The lower nose closes the front of a small indoor robot and carries its speaker. Datum: the floor under the robot's centre; x left, y rearward, z up, in mm.

- Chassis walls: outer faces at x = ±100.5. They end at y = -85 above z = 81 and at y = -108 below z = 70. The nose continues them flush.
- Side fixing: M3 threads in rails with outer faces at x = ±98.6, at (y, z) = (-92.5, 87.5) and (-114.5, 62).
- Lower fixing: M3 nuts, square to a lip whose underside rises forward at 20° from z = 35 at y = -104; their axes cross that underside at x = ±30, y = -125.4.
- Hood above: underside at z = 83 at y = -163.5 on the centre line, rising rearward at 35.5° and falling 1 in 8 to the sides. Light guides fill 3 mm below it outboard of x = 45.
- Speaker: 68 x 15 x 10, 18 g, two M3 threads 80 apart, sounding downward.
- Wheels: inner faces at x = ±110; their hubs, 57 across, reach in to x = ±104.
- 400 a year, white.

The nose has to wrap around three sides and the underside, and 400 a year does not pay for a mould. I cut one blank from 5052 aluminium and fold it five times: a front facet leaning back 5°, two swept facets, two cheeks and a ramp underneath.

The thickness follows from the neighbours. The rails are at 98.6 mm and the walls' outer faces at 100.5 mm, so a 1.9 mm cheek screwed to the rail is flush.

The ramp lies under the chassis lip at the same 20° and takes two screws there. It also carries the speaker, over nine 3 mm sound holes.

The swept facets meet the ramp without a bend. I leave a seam of 0.5 to 0.8 mm there, so no welding is needed. The top edge is laid out 0.4 mm below the hood and steps down where the light guides begin. The folds bring its corners nearer to the guides: to 0.2 mm at the ends of the front facet, and to 0.07 mm where the swept facets turn into the cheeks. A powder coat of 0.08 mm would touch the guides there, so these four corners must be cut 0.4 mm lower in the blank. White powder coat finishes it after bending.

CAD program (CadQuery, mm):

```python
"""Lower nose."""

import math
import cadquery as cq

SKIN_T = 1.52
TUB_T = 1.9
GUIDE_T = 3
SEAM = 0.4
CLEAR_M3 = 3.4
WALL_X = 100.5
FLOOR_Z = 33
WALL_TOP = 120
FLOOR_FRONT = -104
RAMP_ANGLE = 20
SEAM_Y = -85
SEAM_STEP = ((-108, 70), (-85, 81))
NOSE_Y, NOSE_LEAN, NOSE_X, NOSE_FLARE, CHEEK_Y = -160, 5, 43, 20, -121
CHEEK_SCREWS = [(-92.5, 87.5), (-114.5, 62)]
LIP_SCREW, SPEAKER_SCREW = (30, -126), (40, -140)
INNER_X = WALL_X - TUB_T
HOOD_TIP, HOOD_SLOPE, HOOD_FALL = (0, -163.5, 85), 35.5, 1 / 8
GUIDE_START_X = 45
UP = cq.Vector(0, 0, 1)
AFT = cq.Vector(0, 1, 0)
SIDES = (1, -1)


def sin(angle):
    return math.sin(math.radians(angle))


def cos(angle):
    return math.cos(math.radians(angle))


def tan(angle):
    return math.tan(math.radians(angle))


def x_at(x):
    return cq.Plane.named("YZ", (x, 0, 0))


def y_at(y):
    return cq.Plane.named("ZX", (0, y, 0))


def z_at(z):
    return cq.Plane.named("XY", (0, 0, z))


def offset(plane, distance):
    return cq.Plane(plane.origin + plane.zDir * distance, normal=plane.zDir)


def meet(*planes):
    """The corner that three planes share."""
    (a, p), (b, q), (c, r) = [(plane.zDir, plane.zDir.dot(plane.origin)) for plane in planes]
    return (b.cross(c) * p + c.cross(a) * q + a.cross(b) * r) * (1 / a.dot(b.cross(c)))


def over(plane, x, y):
    return meet(plane, x_at(x), y_at(y))


def toward(a, b, distance):
    return a + (b - a).normalized() * distance


def flip(point, side=-1):
    """A point or corner on the other side of the robot."""
    if isinstance(point, tuple) and len(point) == 2:
        return flip(point[0], side), point[1]
    point = cq.Vector(point)
    return cq.Vector(side * point.x, point.y, point.z)


def both(corners):
    return [*corners, *(flip(c) for c in reversed(corners))]


RAMP = cq.Plane((0, FLOOR_FRONT, FLOOR_Z), (1, 0, 0), (0, -sin(RAMP_ANGLE), -cos(RAMP_ANGLE)))
WALL = x_at(WALL_X)
CHIN = over(RAMP, NOSE_X, NOSE_Y)
NOSE = cq.Plane(CHIN, (1, 0, 0), (0, -cos(NOSE_LEAN), sin(NOSE_LEAN)))
SWEEP = cq.Plane(CHIN, normal=(over(RAMP, WALL_X, CHEEK_Y) - CHIN).cross(NOSE.yDir + NOSE.xDir * tan(NOSE_FLARE)))
HOOD = cq.Plane(HOOD_TIP, normal=(HOOD_FALL, -tan(HOOD_SLOPE), 1))


class Leaf:
    """One flat of a folded sheet. corners: points of one face, or (point, radius); inward: the side on which the metal lies;
    holes: (centre, diameter)."""

    def __init__(self, inward, corners, holes=()):
        corners = [(cq.Vector(c[0]), c[1]) if isinstance(c, tuple) and len(c) == 2 else (cq.Vector(c), 0) for c in corners]
        normal = sum((a[0].cross(b[0]) for a, b in zip(corners, corners[1:] + corners[:1])), cq.Vector()).normalized()
        if normal.dot(cq.Vector(inward)) < 0:
            corners, normal = corners[::-1], normal * -1
        self.corners, self.holes = corners, list(holes)
        self.plane = cq.Plane(corners[0][0], normal=normal)
        self.setback = {}

    def mirrored(self):
        return Leaf(flip(self.plane.zDir), [flip(c) for c in self.corners], [flip(h) for h in self.holes])

    def edges(self):
        return [(i, (i + 1) % len(self.corners)) for i in range(len(self.corners))]

    def local(self, point):
        point = self.plane.toLocalCoords(cq.Vector(point))
        return point.x, point.y

    def solid(self, t):
        """The flat between its bends."""
        points = [c + self.setback.get(i, cq.Vector()) for i, (c, _) in enumerate(self.corners)]
        flat = cq.Workplane(self.plane).polyline([self.local(point) for point in points]).close()
        for centre, d in self.holes:
            flat = flat.pushPoints([self.local(centre)]).circle(d / 2)
        flat = flat.extrude(t)
        for point, (_, radius) in zip(points, self.corners):
            if radius:
                middle = point + self.plane.zDir * (t / 2)
                flat = flat.edges(cq.selectors.NearestToPointSelector(middle.toTuple())).fillet(radius)
        return flat


class Bend:
    """The fold along an edge that two leaves share; a positive angle turns toward the metal's side."""

    def __init__(self, parent, edge, child, child_edge, t):
        self.t = t
        a, b = (parent.corners[i][0] for i in edge)
        normal = parent.plane.zDir
        self.along, self.length = (b - a).normalized(), (b - a).Length
        self.out, on = self.along.cross(normal), self.along.cross(child.plane.zDir)
        self.angle = math.degrees(math.atan2(on.dot(normal), on.dot(self.out)))
        self.radius = 2 * t if self.angle > 0 else -t
        setback = self.radius * tan(self.angle / 2)
        parent.setback.update({i: self.out * -setback for i in edge})
        child.setback.update({i: on * setback for i in child_edge})
        self.start = a - self.out * setback

    def solid(self):
        return (
            cq.Workplane(cq.Plane(self.start, self.along, self.out))
            .rect(self.length, self.t, centered=False)
            .revolve(abs(self.angle), (0, self.radius), (-math.copysign(1, self.angle), self.radius))
        )


class Sheet:
    """Leaves of one thickness, bent wherever two of them share an edge. The first leaf stays flat."""

    def __init__(self, t, leaves):
        self.t, self.leaves, self.bends = t, leaves, []
        for k, child in enumerate(leaves):
            for parent in leaves[:k]:
                for edge in parent.edges():
                    for other in child.edges():
                        if all((parent.corners[i][0] - child.corners[j][0]).Length < 1e-4 for i, j in zip(edge, other[::-1])):
                            self.bends.append(Bend(parent, edge, child, other, t))


def nose_sheet():
    under_hood, under_guide = offset(HOOD, -SKIN_T - SEAM), offset(HOOD, -SKIN_T - GUIDE_T - SEAM)
    top, cheek_top, cheek_foot = meet(NOSE, SWEEP, under_guide), meet(SWEEP, WALL, under_guide), meet(SWEEP, WALL, RAMP)
    foot, root, step = toward(CHIN, top, 3), CHIN - cq.Vector(1.6, 0, 0), x_at(GUIDE_START_X - 1)
    half = [root, foot, top, meet(NOSE, step, under_guide), meet(NOSE, step, under_hood)]
    middle = Leaf(AFT, [*half, meet(NOSE, x_at(0), under_hood), *(flip(c) for c in reversed(half))])
    sweep = Leaf(AFT, [foot, toward(CHIN, cheek_foot, 1.6), cheek_foot, cheek_top, top])
    (step_y, step_z), (_, seam_z) = SEAM_STEP
    cheek = Leaf((-1, 0, 0), [cheek_foot, over(RAMP, WALL_X, step_y - SEAM), (WALL_X, step_y - SEAM, step_z + SEAM), (WALL_X, SEAM_Y - SEAM, seam_z + SEAM),
                              (WALL_X, SEAM_Y - SEAM, WALL_TOP), meet(WALL, under_guide, z_at(WALL_TOP)), cheek_top],
                 [((WALL_X, y, z), CLEAR_M3) for y, z in CHEEK_SCREWS])
    inside, inside_wall = offset(SWEEP, -TUB_T - SEAM), x_at(INNER_X - SEAM)
    screws = [(over(RAMP, s * x, y), CLEAR_M3) for s in SIDES for x, y in (LIP_SCREW, SPEAKER_SCREW)]
    sound = [(over(RAMP, 6 * k, SPEAKER_SCREW[1]), 3) for k in range(-4, 5)]
    ramp = Leaf(UP, both([root, meet(RAMP, inside, y_at(NOSE_Y + 5)), (meet(RAMP, inside, inside_wall), 3), (meet(RAMP, inside_wall, y_at(FLOOR_FRONT - 1)), 1)]), screws + sound)
    return Sheet(TUB_T, [middle, sweep, sweep.mirrored(), cheek, cheek.mirrored(), ramp])


sheet = nose_sheet()

part = cq.Workplane()
for leaf in sheet.leaves:
    part = part.union(leaf.solid(sheet.t))
for bend in sheet.bends:
    part = part.union(bend.solid())

result = part
```
